At four places on top of a battery cabinet, an M12 eye bolt passes down through the flange of a side rail, and this part must spread its pull, because the flange is only 2.5 mm thick. Measured from the outer face of the rail's web and from the rail's end, which butts against an upright, the bolt's axis lies at 22.5 and 26 mm; the flange is flat underneath from 5 to 40 mm, a thread collar hangs down 67 mm from the end, and a square M12 weld nut, 19 mm wide, goes below. With 12,000 needed a year, each must take 2.3 kN upward, since the full cabinet may hang on two of its four eyes.

The flange cannot hold the eye bolt alone. The pull acts 17.5 mm from the bend, and 52 mm of 2.5 mm sheet has a section modulus of 54 mm³: 2300 x 17.5 / 54 = 745 MPa.

A 6 mm plate of S235 over the same length has 52 x 6² / 6 = 312 mm³. If only the side at the bend held, that would bring the plate's stress to 129 MPa against a yield point of 235, but the same moment would pass on into the 2.5 mm sheet of the bend, which would still see about 745 MPa. The plate must therefore be held at the upright as well.

The plate is 35 mm wide, which fills the flat up to the bend, and 52 mm long, which reaches the rail's end. It can therefore be welded to both the bend and the upright, and it stays 15 mm clear of the thread collar. Both welds are needed. The bolt lies midway between their far ends, so they can carry it with 1150 N each and need not bend the sheet. The plate then spans 63 mm from corner to corner, and its section across the hole is (42 - 14) x 6² / 6 = 168 mm³: 2300 x 63 / 4 / 168 = 216 MPa, which is under the yield point even without the help of nut and flange. The welds are to be tested.

The 14 mm hole is in the middle, so one plate fits all four corners either way round. At 12,000 a year a blanking die pays, and the plates are coated with the frame.

The part in OpenSCAD (millimetres):

```openscad
// Lifting plate. Doubles a top side rail's flange; its welds lead an eye bolt's pull into the rail's bend and the upright.
// Origin: the bolt's axis, on the plate's top, which lies against the flange's underside; x runs across the rail, y along it.

$fn = 96;

CLEAR_12 = 14;  // clearance hole, M12
FRAME_FRONT = 40;
FRAME_REAR = 582;
UPRIGHT_D = 130;
FRAME_D = FRAME_REAR - FRAME_FRONT;
RAIL_W = 40;
RAIL_HOLE_IN = 22.5;
EYE_DY = 115;
SIDE_RAIL_L = FRAME_D - 2 * UPRIGHT_D;

// under each seat for a DIN 580 eye bolt M12
LIFT_T = 6;
LIFT_W = 2 * (RAIL_W - RAIL_HOLE_IN);
LIFT_L = SIDE_RAIL_L - 2 * EYE_DY;

module rounded_rectangle(w, h, r) {
    offset(r = r)
        square([w - 2 * r, h - 2 * r], center = true);
}

translate([0, 0, -LIFT_T])
    linear_extrude(LIFT_T)
        difference() {
            rounded_rectangle(LIFT_W, LIFT_L, LIFT_T / 2);
            circle(d = CLEAR_12);
        }
```
